On each side of a 69 kg tracked robot nine pairs of rollers press the track to the ground, and this part carries their axles. The axles are 10 mm thick and lie at 55 mm pitch; take the middle one as datum. The rollers' inner faces are 42 mm apart. Two brackets from the hull stand on the part 46.5 mm above the axles, at x = ±140, and are to be joined to it for good. A 34 mm wide sliding shoe lies under it, 13.5 mm below the axles, held by M4 rivet nuts at x = ±27.5, ±137.5 and ±192.5, alternately 10.5 mm left and right. The track's wheels come within 239 mm of the middle. A landing brings 1.7 kN, spread over the rollers, and a stair edge 340 N on any one pair; it is wet and gritty. We build 200 a year.

Brackets above and shoe below fix a height of 60 mm, and the rollers leave 42 mm of width. A 60 × 40 × 1.5 mm box section fits, with 1 mm to each roller. It is sawn to 470 mm, which leaves at least 4 mm to the wheels at each end. 6061 can be welded to the brackets.

The thin wall is enough. In a landing each axle takes 1,700 / 9 = 190 N. The two outside each bracket bend the rail there with 190 × (25 + 80) mm = 20 N m, or 4 MPa on a section modulus of 4,800 mm³. A stair edge under the end pair bends it more, with 340 × 80 mm = 27 N m, or 6 MPa. A stair edge presses an axle into its two walls with 340 / (2 × 10 × 1.5) = 11 MPa.

Both walls are reamed in line to 9.97 mm. The axles are pressed in and stand parallel, without nuts or clips.

The rivet nuts' 6 mm holes lie midway between axles, because the nuts reach 12 mm up into the section and the axles begin 8.5 mm above its underside.

The part in CadQuery (millimetres):

```python
"""Rail. The origin is the centre of the box section, 16.5 mm above the middle axle; x runs along the rail."""

import cadquery as cq

TOOTH_H = 5.5
BELT_BACK = 7
CLEAT_H = 8
ROLLER_D = 54
ROLLER_PITCH = 55
ROLLER_Z = CLEAT_H + BELT_BACK + TOOTH_H + ROLLER_D / 2
ROLLER_XS = [ROLLER_PITCH * k for k in range(-4, 5)]
RAIL_L, RAIL_W, RAIL_H, RAIL_WALL, RAIL_Z = 470, 40, 60, 1.5, 64
GUIDE_SCREWS = [(ROLLER_PITCH * k, 10.5 * side) for k, side in ((-3.5, 1), (-2.5, -1), (-0.5, 1), (0.5, -1), (2.5, 1), (3.5, -1))]  # between the rollers' axles
RIVET_NUT_D = 6


inside = (
    cq.Workplane("XY")
    .box(RAIL_L, RAIL_W - 2 * RAIL_WALL, RAIL_H - 2 * RAIL_WALL)
    .edges("|X")
    .fillet(3 - RAIL_WALL)
)

rail = (
    cq.Workplane("XY")
    .box(RAIL_L, RAIL_W, RAIL_H)
    .edges("|X")
    .fillet(3)
    .cut(inside)
    .copyWorkplane(cq.Workplane("XZ", origin=(0, -RAIL_W / 2, ROLLER_Z - RAIL_Z)))
    .pushPoints([(x, 0) for x in ROLLER_XS])
    .hole(9.97, RAIL_W)
    .copyWorkplane(cq.Workplane("XY", origin=(0, 0, -RAIL_H / 2)))
    .pushPoints(GUIDE_SCREWS)
    .circle(RIVET_NUT_D / 2)
    .cutBlind(RAIL_WALL)
)

result = rail
```
